Design the rod that links crank and crosshead in a three-cylinder pump; the separate big-end cap is already settled.

Take the crankpin's centre as datum. The pin is 59.9 mm in diameter and 38 mm long between its cheeks, with R3 fillets at both ends. The cap meets the rod on a plane through the datum, square to the rod, and is held by two M10 screws 41 mm either side of it. They reach 24.5 mm into the rod.

The crosshead pin, 26.04 mm in diameter, is 180 mm away. It crosses a pocket 31 mm wide along the pin and 56 mm high, which ends 24 mm beyond the pin's centre.

The plunger pushes back with 19.7 kN at 650 rpm, and the rod swings 10.5° each way. Its return pull is small. Lubrication is by splashed oil. We build 900 a year.

Both ends turn on steel pins with only splashed oil, so I make the rod of a metal that can be its own bearing: sand-cast brass CC754S, with no bushes.

The push along the rod is 19.7 kN / cos 10.5° = 20 kN. The tapered shank is 20 mm thick, with a 5 mm deep groove in each face. Its weakest section, about 420 mm², sees 48 MPa in compression. The 30 mm wide small end bears on its pin at 26 MPa.

The big end is 37.6 mm wide, 0.4 mm less than the space between the cheeks. Its 3 mm chamfers clear the R3 fillets. Lugs 24 mm thick hold the cap's screws.

Two 4 mm dowels across the joint locate the cap. On the M10 screws alone, its 11 mm holes would let it sit 0.5 mm off either way, while the 60 mm bore has only 0.1 mm of play on the pin, so a step at the joint could pinch the pin. The rod's dowel holes, reamed to 4.03 mm and 9 mm deep, hold the cap to about 0.015 mm either way. They lie 36 mm either side of the datum and both 11 mm to the same side of the rod's middle plane, so that the cap goes on only one way round.

I ask the cap's designer for two matching holes, 8 mm deep, with steel dowels 4 mm in diameter and 16 mm long pressed into them. Dowels standing out of the rod would be in the crankshaft's way as it is slid in. The bore is finished with the cap screwed on, and each cap then stays with its rod.

The small end is bored 26.1 mm for 0.06 mm of play, and a 5 mm hole in its top lets oil in. The casting has 2° of draft and stock on the joint face and the eyes' sides.

The part in FreeCAD (millimetres):

```python
"""Connecting rod."""

import math

import FreeCAD as App
import Part
from FreeCAD import Vector

CRANKPIN_D = 60
CRANKPIN_W = 38
CRANKPIN_FILLET = 3  # hardened and ground with the pin; the big ends are chamfered to clear it
ROD_L, BIG_END_D, BIG_END_W, SMALL_END_D, SMALL_END_W = 180, 84, CRANKPIN_W - 0.4, 42, 30
ROD_BOLT_Y, ROD_LUG, ROD_LUG_T, SHANK, SHANK_T = 41, (28, 104), 24, (33, 26), 20
SMALL_END_BORE = 26.1
OIL_HOLE = 5
DOWEL_HOLE, DOWEL_DEPTH, DOWEL_Y, DOWEL_Z = 4.03, 9, 36, 11  # a slip fit on the 4 mm dowels pressed into the cap

X, Y, Z = Vector(1, 0, 0), Vector(0, 1, 0), Vector(0, 0, 1)


def polygon_face(points):
    return Part.Face(Part.makePolygon(points + points[:1]))


def inset(height, taper):
    """How far a drafted wall leans in over its height."""
    return height * math.tan(math.radians(taper))


def drafted_round(radius, height, taper, start=0, angle=360):
    """A drafted round boss on the XY plane, or a sector of one."""
    cone = Part.makeCone(radius, radius - inset(height, taper), height, Vector(), Z, angle)
    return cone.rotated(Vector(), Z, start)


def drafted_bar(length, width, height, taper):
    """A bar along X on the XY plane, with drafted sides and square ends."""
    y, top = width / 2, width / 2 - inset(height, taper)
    profile = [Vector(0, -y, 0), Vector(0, y, 0), Vector(0, top, height), Vector(0, -top, height)]
    return polygon_face(profile).extrude(X * length)


def big_end_casting():
    """Half a big end with its bolt lugs, above the middle plane."""
    corner, t = 5, ROD_LUG_T / 2
    lug_x = ROD_LUG[0] + 2
    x, y = lug_x - corner, ROD_LUG[1] / 2 - corner
    lug_edge = polygon_face(
        [Vector(x, -y, 0), Vector(lug_x, -y, 0), Vector(lug_x - inset(t, 2), -y, t), Vector(x, -y, t)]
    ).extrude(Y * (2 * y))
    return drafted_round(BIG_END_D / 2, BIG_END_W / 2, 2, -90, 180).multiFuse(
        [
            drafted_bar(x, ROD_LUG[1], t, 2),
            lug_edge,
            drafted_round(corner, t, 2, 0, 90).translated(Vector(x, y, 0)),
            drafted_round(corner, t, 2, -90, 90).translated(Vector(x, -y, 0)),
        ]
    ).removeSplitter()


def shank_casting(root, tip, mid):
    """The shank above the middle plane."""
    narrowing = (SHANK[0] - SHANK[1]) / 2
    lean = inset(mid, 2) / math.cos(math.atan(narrowing / (tip - root)))
    y = SHANK[0] / 2
    side = polygon_face(
        [Vector(root, 0, 0), Vector(root, y, 0), Vector(root, y - lean, mid), Vector(root, 0, mid)]
    ).extrude(Vector(tip - root, -narrowing, 0))
    return side.fuse(side.mirror(Vector(), Y)).removeSplitter()


def fillet_inside(shape, box, radius):
    """Fillet the edges that lie wholly inside the box."""
    return shape.makeFillet(radius, [edge for edge in shape.Edges if box.isInside(edge.BoundBox)])


def rod_casting():
    root, tip, mid = BIG_END_D / 2 - 8, ROD_L - 10, SHANK_T / 2
    shank = shank_casting(root, tip, mid)

    half = (90 - 14) / 2
    pocket = drafted_bar(2 * half, 14, 5, 15).translated(Vector(-half, 0, 0)).multiFuse(
        [
            drafted_round(14 / 2, 5, 15, -90, 180).translated(Vector(half, 0, 0)),
            drafted_round(14 / 2, 5, 15, 90, 180).translated(Vector(-half, 0, 0)),
        ]
    ).removeSplitter()
    pocket = pocket.rotated(Vector(), X, 180).translated(Vector(ROD_L / 2 + 10, 0, mid))

    small_end = drafted_round(SMALL_END_D / 2, SMALL_END_W / 2, 2).translated(Vector(ROD_L, 0, 0))

    # Each end is blended into the shank along its seam
    big_seam = App.BoundBox(BIG_END_D / 2 - 7, -20, -1, BIG_END_D / 2 + 3, 20, mid + 1)
    small_x = ROD_L - SMALL_END_D / 2
    small_seam = App.BoundBox(small_x - 2, -15, -1, small_x + 7, 15, mid + 1)

    upper = shank.cut(pocket).fuse(big_end_casting()).removeSplitter()
    upper = fillet_inside(upper, big_seam, 4)
    upper = upper.fuse(small_end).removeSplitter()
    upper = fillet_inside(upper, small_seam, 3)
    return upper.fuse(upper.mirror(Vector(), Z)).removeSplitter()


# Crankpin bore, chamfered at both mouths and finished with the cap screwed on
r, z = CRANKPIN_D / 2, BIG_END_W / 2
crankpin_bore = polygon_face(
    [
        Vector(0, 0, -z),
        Vector(-r - CRANKPIN_FILLET, 0, -z),
        Vector(-r, 0, -z + CRANKPIN_FILLET),
        Vector(-r, 0, z - CRANKPIN_FILLET),
        Vector(-r - CRANKPIN_FILLET, 0, z),
        Vector(0, 0, z),
    ]
).revolve(Vector(), Z, 360)

bolt_holes = [
    Part.makeCylinder(10 / 2, ROD_LUG[0] + 7, Vector(0, y, 0), X) for y in (-ROD_BOLT_Y, ROD_BOLT_Y)
]

# Both on one side of the middle plane, so that the cap goes on only one way round
dowel_holes = [
    Part.makeCylinder(DOWEL_HOLE / 2, DOWEL_DEPTH, Vector(0, y, DOWEL_Z), X) for y in (-DOWEL_Y, DOWEL_Y)
]

small_end_bore = Part.makeCylinder(SMALL_END_BORE / 2, 2 * SMALL_END_W, Vector(ROD_L, 0, -SMALL_END_W))

oil_hole = Part.makeCylinder(OIL_HOLE / 2, SMALL_END_D, Vector(ROD_L, 0, 0), Y)

result = rod_casting()
for tool in [crankpin_bore] + bolt_holes + dowel_holes + [small_end_bore, oil_hole]:
    result = result.cut(tool)
Part.show(result)
```
